- Stows a small packed parachute under a drone until its cord draws it out.
- The pack: 46.6 mm in diameter, 118 mm long, 70 g.
- It hangs in a split band that closes on 50 mm, from 30 to 48 mm off the closed end. Behind the band, toward the closed end, there is room for 55 mm.
- The mouth points backward and 46° down.
- A cap pushes over the mouth. Its four sprung barbs reach in to a radius of 24.45 mm, 11 mm behind the rim.
- A stick-on cord clip with a 10 x 10 mm foot sits 98 mm from the closed end.
- Landings at 3 g, rain, -10 to 55 °C.
- 200 a year.

The pack and the band leave little choice of diameter: 50 mm outside with a 1.6 mm wall gives a bore of 46.8 mm, so the parachute slides out freely. A 2 mm floor and a length of 120 mm just take the pack.

With the mouth pointing down, the tube could slip out through its band. I thicken the closed end to 54 mm. That shoulder starts 4 mm behind the band and stops the tube even if the clamp screw works loose.

For the cap's barbs, a groove 0.7 mm deep runs all round near the rim. Its sides slope at 45°, so the cap snaps on in any position and can be pushed off again. A shallow flat, 0.4 mm deep and so almost 9 mm wide, gives most of the clip's foot a level seat on the round wall.

The tube is printed in PA12 powder: light, tough in a bad landing, and with groove, shoulder and flat in one piece without a tool.

The part in build123d (millimetres):

```python
"""Drogue tube."""

from build123d import *

DROGUE_D = 50
DROGUE_L = 120
TETHER_CLIP = 98
CLIP_SIZE = 10
CLIP_FLAT = 24.6
CUT = Mode.SUBTRACT
SIDE_VIEW = Plane.XZ  # x and z; its normal is -y


def outline(points, plane=Plane.XY, radius=0):
    """A sketch through corners (x, y) or (x, y, radius)."""
    area = sum(a[0] * b[1] - a[1] * b[0] for a, b in zip(points, [*points[1:], points[0]]))
    with BuildSketch(plane) as sketch:
        Polygon(*[p[:2] for p in (points if area > 0 else points[::-1])], align=None)
        for p in points:
            if r := p[2] if len(p) > 2 else radius:
                fillet(sketch.vertices().sort_by_distance((p[0], p[1], 0))[0], r)
    return sketch.sketch


def oblong(u0, u1, v0, v1, plane=Plane.XY, radius=0):
    return outline([(u0, v0), (u1, v0), (u1, v1), (u0, v1)], plane, radius)


def slab(x0, x1, y0, y1, z0, z1, mode=Mode.ADD, radius=0):
    extrude(oblong(x0, x1, y0, y1, Plane.XY.offset(z0), radius), z1 - z0, mode=mode)


def spun(points, mode=Mode.ADD):
    """Revolves corners (r, z) about z."""
    revolve(outline(points, SIDE_VIEW), Axis.Z, mode=mode)


r = DROGUE_D / 2
with BuildPart() as tube:
    spun([(0, 0), (r + 2, 0, 5), (r + 2, 24), (r, 26), (r, DROGUE_L - 13), (r - 0.7, DROGUE_L - 12.3), (r - 0.7, DROGUE_L - 10.9), (r, DROGUE_L - 10.2),
          (r, DROGUE_L), (r - 1.6, DROGUE_L), (r - 1.6, 2, 3), (0, 2)])
    slab(-r, r, -r, -CLIP_FLAT, TETHER_CLIP - CLIP_SIZE / 2 - 1, TETHER_CLIP + CLIP_SIZE / 2 + 1, CUT)  # a flat for the tether's clip

result = tube.part
```
